Background: the rotor core of an 8-pole servomotor is 76 mm long and built from these sheets in four equal packs. Each pack carries one row of eight magnets, turned 1.25° from the row before, to smooth the torque. Sizes in mm from the shaft axis.

- Shaft seat 46 across, knurled; up to 78 Nm passes through it.
- Magnets: inner radius 51, 3.5 thick, 38° wide, glued on.
- Two 5 mm pins, opposite each other at radius 46, run through all four packs.
- The stator's sheets have a 112 mm bore.
- 3,000 rpm, with frequent starts and stops, so low inertia helps.
- 760,000 a year.

At 104 mm over its ribs, the sheet fits into the disc punched from the stator's bore. It costs no steel of its own and shares that material, M400-50A at 0.5 mm, and the same progressive die.

One shape serves all four packs. It has four opposite pairs of 5 mm holes, each pair offset by another step of 1.25° from its pole. A pack is turned until its own pair meets the pins, and that sets its stagger. The holes lie near the pole centres, where the flux divides and the yoke carries least.

Ribs 1 mm high place each magnet, with 0.15 mm of play on either side.

Eight windows lighten the middle and leave spokes about 6 mm wide. The bore is 45.92 mm, a press fit of 0.08 on the knurled seat.

The part in CadQuery (millimetres):

```python
"""Rotor lamination."""

from math import cos, degrees, radians, sin
import cadquery as cq

sheet = 0.5
core_d, core_seat_d, core_grip = 102, 46, 0.08
poles = 8
magnet_rows = 4
magnet_arc = 38
magnet_stagger = 1.25
magnet_side_play = 0.15
magnet_rib_h = 1
core_pin_d = 5
core_pin_r = 46
core_window = [(28, -8.5, 3), (41, -13.5, 4), (41, 13.5, 4), (28, 8.5, 3)]  # the yoke outside them carries 1.5 T


def polar(r, angle):
    return r * cos(radians(angle)), r * sin(radians(angle))


def bolt_circle(pcd, angles):
    return [polar(pcd / 2, angle) for angle in angles]


core_bore, pole_pitch = core_seat_d - core_grip, 360 / poles
staggers = [(row - (magnet_rows - 1) / 2) * magnet_stagger for row in range(magnet_rows)]
core_pin_holes = bolt_circle(2 * core_pin_r, [pole * pole_pitch - staggers[pole % magnet_rows] for pole in range(poles)])


def core_outline():
    """An arc for each magnet, between two ribs that place it."""
    r, edge = core_d / 2, magnet_arc / 2 + degrees(magnet_side_play / (core_d / 2))
    outline = cq.Workplane("XY").moveTo(*polar(r + magnet_rib_h, -edge))
    for pole in range(poles):
        middle = pole * pole_pitch
        if pole > 0:
            outline = outline.lineTo(*polar(r + magnet_rib_h, middle - edge))
        outline = (
            outline.lineTo(*polar(r, middle - edge))
            .threePointArc(polar(r, middle), polar(r, middle + edge))
            .lineTo(*polar(r + magnet_rib_h, middle + edge))
        )
    return outline.close()


lamination = (
    core_outline()
    .extrude(sheet)
    .cut(cq.Workplane("XY").circle(core_bore / 2).extrude(sheet))
    .cut(cq.Workplane("XY").pushPoints(core_pin_holes).circle(core_pin_d / 2).extrude(sheet))
)

window = cq.Workplane("XY").polyline([(x, y) for x, y, r in core_window]).close().extrude(sheet)
for x, y, r in core_window:
    window = window.edges("|Z").edges(cq.selectors.NearestToPointSelector((x, y, sheet / 2))).fillet(r)

for pole in range(poles):
    lamination = lamination.cut(window.rotate((0, 0, 0), (0, 0, 1), pole * pole_pitch))

result = lamination
```
